- Closes one end of a spool valve's bore and brings in the signal air. 6,000 a year.
- Datum: the bore's axis on the flat end face of the valve body. That face is 26 mm wide and 52 mm high, with the axis at its centre.
- Body threads: M3 at ±16 mm in height and ±8.25 mm in width, 8.5 mm of full thread.
- A 19 mm rubber stop disc stands 0.3 mm proud of the face and must be pressed flush. It has a 5 mm hole on the axis.
- A 20 × 1.5 mm O-ring must seal on the face outside that disc, and stay put while the part is offered up.
- Signal fitting: G 1/8 to ISO 228-1, on the axis, 8.5 mm of full thread.
- The air must be throttled to slow a 70 g spool, yet switch it within 20 ms.
- 10 bar, 15 bar proof; splashing water.
- Room: 30 mm wide, 60 mm high, 23 mm outward with screw heads.

The fitting settles the thickness. Thread and run-out take 11.2 mm, and 13 mm leaves a 1.8 mm floor for a 1.2 mm throttle hole. That floor must be cut flat, as a drill point 2.6 mm long would pierce it. M3 × 20 screws then reach 7 mm into the body, and with 3 mm heads the end takes 16 mm.

The O-ring groove is 22.7 mm outside, 0.3 mm less than the ring, so it grips the ring during fitting. A depth of 1.15 mm squeezes it by 23%. At 15 bar the air inside the groove pushes with 607 N, 152 N a screw, against about 1,300 N of clamping.

I mill it from 6061-T6 flat bar in two set-ups, 26 × 41 mm, and anodise it against the wet. The screw heads stay 15 mm from the axis, clear of the fitting.

CAD program (CadQuery, mm):

```python
"""Pilot cap. The face that seats on the body is z = 0."""

import cadquery as cq

G18, G18_PITCH, G18_CORE, G18_DEPTH = 9.73, 0.907, 8.8, 8.5  # ISO 228-1 G 1/8, pilot ports
TAP_LEAD, RUNOUT = 1.5, 3  # pitches that a bottoming tap and its drill go past the full thread
BODY_W = 26
CORNER_R, EDGE = 0.6, 0.3  # broken edges of body and caps
CAP_T, CAP_W, CAP_H = 13, BODY_W, 41
SCREW_SPAN_H, SCREW_SPAN_W = 32, 16.5
SCREW_HOLES = [(i * SCREW_SPAN_H / 2, j * SCREW_SPAN_W / 2) for i, j in ((1, 1), (-1, 1), (-1, -1), (1, -1))]
SCREW_CLEAR = 3.4  # ISO 273
PILOT_MOUTH = 11.5
PILOT_PASSAGE = 1.2  # throttles the pilot air in and out, to slow the spool
CAP_RING_BORE, CAP_RING_CORD = 20, 1.5
FACE_GROOVE_D = CAP_RING_BORE + 2 * CAP_RING_CORD - 0.3  # grips the ring while the cap is fitted
FACE_GROOVE_W, FACE_GROOVE_DEPTH = 2.2, 1.15  # 23% squeeze


def tapped_hole(major, pitch, core, thread, mouth):
    """What tap drill, tap and countersink take out below z = 0, for that depth of full thread."""
    r, c, m = major / 2, core / 2, mouth / 2
    tap_depth, drill_depth = thread + TAP_LEAD * pitch, thread + RUNOUT * pitch
    return (
        cq.Workplane("XZ")
        .polyline([(0, 0), (0, -drill_depth), (c, -drill_depth), (c, -tap_depth),
                   (r, -tap_depth), (r, r - m), (m, 0)])
        .close()
        .revolve(360, (0, 0, 0), (0, 1, 0))
    )


port = tapped_hole(G18, G18_PITCH, G18_CORE, G18_DEPTH, PILOT_MOUTH)
groove = (
    cq.Workplane("XY")
    .circle(FACE_GROOVE_D / 2)
    .circle(FACE_GROOVE_D / 2 - FACE_GROOVE_W)
    .extrude(FACE_GROOVE_DEPTH)
)
cap = (
    cq.Workplane("XY")
    .box(CAP_H, CAP_W, CAP_T, centered=(True, True, False))
    .edges("|Z").fillet(CORNER_R)
    .faces("|Z").edges().chamfer(EDGE)
    .faces(">Z").workplane(origin=(0, 0, CAP_T))
    .hole(PILOT_PASSAGE)
    .pushPoints(SCREW_HOLES)
    .hole(SCREW_CLEAR)
    .cut(port.translate((0, 0, CAP_T)))
    .cut(groove)
)

result = cap
```
